This piece joins a track sprocket to its shaft. Measured outward from the side plate's face:

- Shaft: 12 mm, ending at 38.5, with an M5 end screw and a 15 mm washer that clamps the hub endwise.
- Spacer ring, 16 mm outside: its face is at 24, and the hub bears on it.
- Fixed bearing housing: ends at 21.5.
- Sprocket: 3 mm thick, from 36 to 39, with a 20 mm bore and four M4 × 10 screws on a 30 mm circle, put in from outboard.
- Chain: stays outside a radius of 30 mm.

Two of the four hubs on each robot are driven, with up to 4.5 N m in both directions, through a key 4 mm wide that stands 1.5 mm proud of the shaft from 26 to 36. The other two run free on shafts without a key. All four should be alike. We need 48 a year, for dusty work.

The key decides the material. At the shaft's surface 4.5 N m is 750 N. The key's straight 6 mm, standing 1.5 mm proud, then presses with 750 / 9 = 83 MPa, reversing each time the robot does. C45 carries that with a wide margin.

The hub is turned, its keyway broached from end to end, and the screw holes drilled and tapped. The free wheels use the same hub and leave the keyway empty.

It runs from 24 to 39, so the end washer clamps it against the spacer. A 24 mm barrel leads to a flange 40 mm across and 5 mm thick, whose face at 36 locates the sprocket sideways. A pilot of 19.96 mm centres it, so the screws only hold and drive. The four M4 threads go right through the flange, and the screw tips come out behind it, 1 mm clear of the barrel.

CAD program (OpenSCAD, mm):

```openscad
// Hub.

$fn = 96;
eps = 0.01;

SPROCKET_T = 3;
SPROCKET_BORE = 20;
SPROCKET_PCD = 30;
SPROCKET_SCREWS = 4;
TRACK_X = 161;
HULL_HALF = 125;
SKIN = 1.5;
PLATE_X = HULL_HALF - SKIN;  // outer face
BEARING = [12, 28, 8];
BEARING_GAP = 4;
SHAFT_D = BEARING[0];
BEARING_W = BEARING[2];
BEARING_STACK = 2 * BEARING_W + BEARING_GAP;
SPROCKET_Z = TRACK_X - PLATE_X - SPROCKET_T / 2;
HUB_Z = BEARING_STACK + BEARING_GAP;
HUB_D = 24;
HUB_FLANGE_D = 40;
HUB_FLANGE_T = 5;
HUB_END = SPROCKET_Z + SPROCKET_T;
FIT = 0.04;  // slip fits, taken off the shaft
KEY = [4, 10];
KEYWAY = 1.8;
LEAD_IN = 0.5;

// Places its children evenly around a circle about z.
module polar(radius, count, start = 0) {
    for (k = [0 : count - 1])
        rotate([0, 0, start + 360 * k / count])
            translate([radius, 0, 0])
                children();
}

// A body of revolution about z, from its half section as [radius, z].
module turned(outline) {
    rotate_extrude()
        polygon(outline);
}

flange = SPROCKET_Z - HUB_FLANGE_T;
pilot = (SPROCKET_BORE - FIT) / 2;
c = LEAD_IN;

module hub() {
    difference() {
        turned([
            [SHAFT_D / 2 + c, HUB_Z],
            [HUB_D / 2 - c, HUB_Z],
            [HUB_D / 2, HUB_Z + c],
            [HUB_D / 2, flange],
            [HUB_FLANGE_D / 2, flange],
            [HUB_FLANGE_D / 2, SPROCKET_Z],
            [pilot, SPROCKET_Z],
            [pilot, HUB_END - c],
            [pilot - c, HUB_END],
            [SHAFT_D / 2, HUB_END],
            [SHAFT_D / 2, HUB_Z + c]
        ]);

        // keyway
        translate([0, -KEY[0] / 2, 0])
            cube([SHAFT_D / 2 + KEYWAY, KEY[0], HUB_END + eps]);

        // sprocket screws
        polar(SPROCKET_PCD / 2, SPROCKET_SCREWS, 45)
            cylinder(h = HUB_END, d = 4);
    }
}

hub();
```
